The first segment of a prosthetic middle finger carries bags and tools, so its palm side needs a soft surface that doesn't slip. It covers a printed nylon cover that reaches from 10.6 to 29.9 mm beyond the knuckle axis along its middle, and about 1.3 mm further at the sides of its far end. Its knuckle end is hollowed to a radius of 13 mm about that axis, across its whole width, so that 4.1 mm below the axis the nylon begins only at 12.3 mm. Seen from the finger's middle plane, the cover is up to 8.2 mm wide to each side, and its palm face slopes from about 9 mm below the axis near the knuckle to about 7.2 mm at the far end. The nylon may have recesses up to 1.2 mm deep. The next finger's pad begins 11.8 mm from the middle plane and must not be touched. A handle presses here with up to 880 N and also drags along the surface. Sweat, rain and soap are daily. 150 are needed a year.

Silicone grips when wet, stands soap and is kind to skin, but it bonds poorly to nylon. I therefore press it straight onto the primed cover and let it lock itself in. Eight plugs fill undercut pockets, 1.5 mm wide at the mouth, 2.2 mm at the floor and 1 mm deep. They sit in two rows near the ends, where a dragging handle would start to peel it.

The skin is about 1 mm thick. That is enough to give, and thin enough that a heavy handle doesn't squirm on it. Its outside is a shallow barrel, 9.1 mm to each side at its widest, which leaves 2.7 mm to the next pad. It runs from 10.9 to 29.6 mm along the middle, with its end edges rounded at 0.9 mm. On the sides it stops 4.1 mm below the axis, because only the palm side touches what is held.

The knuckle end bows toward the knuckle. If it ran nearly straight across, the skin's two side corners would hang up to 1.7 mm past the hollowed nylon, where a handle can catch and peel them. With the bow, the sides start on the nylon at 12.7 mm, 0.4 mm behind its edge, and all of the skin stays outside a radius of 13.3 mm about the knuckle axis. The skin is no shorter along the middle. A cut along the hollow would leave an even 0.3 mm rim of nylon, where the bow bares up to 1.4 mm between the middle and the sides. But the bow has no corners, so one 0.9 mm rounding runs along the whole end.

The model, in CadQuery:

```python
"""Middle finger first grip."""

import math
import cadquery as cq

ARCH_Y = -3.6
GRIP_THICK, COVER_RIM = 1, 0.3
FIRST_COVER_X, FIRST_PAD_Y = 10.3, -10
KEY_MOUTH, KEY_FLOOR, KEY_DEEP = 1.4, 2.2, 1  # undercut pockets that lock the grips to their covers

first, half = 39, 9.2  # the middle finger's first segment, and the half width of its pad
cover_end = first - 7.8
seam_y = ARCH_Y - 0.5  # where the grip ends


def oval(a, b, power, count=24):
    """Points round a full oval of half axes a and b, from the top; power 2 is an ellipse."""
    points = []
    for k in range(count):
        angle = math.radians(90 + 360 * k / count)
        x, y = math.cos(angle), math.sin(angle)
        r = (abs(x) ** power + abs(y) ** power) ** (-1 / power)
        points.append((a * x * r, b * y * r))
    return points


def ring(points):
    spline = cq.Edge.makeSpline([cq.Vector(*p) for p in points], periodic=True, parameters=list(range(len(points) + 1)))
    return cq.Wire.assembleEdges([spline])


def limb(rows, power):
    """A smooth body along x through rows (x, half width, y of the palm side, y of the widest line, y of the back)."""
    rings = [
        ring([(x, mid + v * (top - mid if v > 0 else mid - low), u) for u, v in oval(width, 1, power)])
        for x, width, low, mid, top in rows
    ]
    return cq.Workplane(obj=cq.Solid.makeLoft(rings))


def band(start, end, start_arch, end_arch):
    """What lies between two arched ends, seen from the palm."""
    return (
        cq.Workplane("XZ")
        .moveTo(start - start_arch, -10)
        .threePointArc((start, 0), (start - start_arch, 10))
        .lineTo(end + end_arch, 10)
        .threePointArc((end, 0), (end + end_arch, -10))
        .close()
        .extrude(20, both=True)
    )


# The solid core and the grip's outside on the first segment
start, end = FIRST_COVER_X - 2, cover_end + 2
rows = [
    (start, half - 0.4, FIRST_PAD_Y, -1, 9),
    ((2 * start + end) / 3, half, FIRST_PAD_Y + 0.3, -1, 9),
    (end, half - 1, -7.6, -1, 9),
]
grip_start, grip_end = FIRST_COVER_X + 0.6, cover_end - 1.6
core = limb([(x, w - GRIP_THICK, low + GRIP_THICK, mid, top) for x, w, low, mid, top in rows], 3).intersect(
    band(grip_start - COVER_RIM, grip_end + COVER_RIM, 0.4, 2.4)
)

# All that lies on the palm side of the grip's seam
palm = cq.Workplane("XY").box(90, seam_y + 30, 60, centered=(False, False, True)).translate((-30, -30, 0))

# A barrel with rounded ends, up to its seam
outside = (
    limb(rows, 3)
    .intersect(band(grip_start, grip_end, -3, 2.4))  # the knuckle end bows, so that the grip's sides start behind the cover's hollowed edge
    .faces("%CYLINDER")
    .edges()
    .fillet(0.9)
    .intersect(palm)
)

# Rows of pockets that widen inward, along a grip's ends and seams. A row is its x, and its angles from the palm to each side.
key_rows = [(FIRST_COVER_X + 3.7, (34, 55)), (cover_end - 3.2, (16, 48))]
core_skin = core.faces("%BSPLINE").val()
keys = []
for x, angles in key_rows:
    for angle in (side * a for a in angles for side in (1, -1)):
        way = cq.Vector(0, -math.cos(math.radians(angle)), -math.sin(math.radians(angle)))
        middle = cq.Vector(x, -1, 0)
        inside = cq.Edge.makeLine(middle, middle + way * 30).intersect(core.val())
        point = max((v.Center() for v in inside.Vertices()), key=lambda p: p.dot(way))
        normal = core_skin.normalAt(point)
        keys.append(cq.Solid.makeCone(KEY_FLOOR / 2, KEY_MOUTH / 2, KEY_DEEP + 0.1, point - normal * KEY_DEEP, normal))

for key in keys:
    core = core.cut(cq.Workplane(obj=key))

result = outside.cut(core)
```
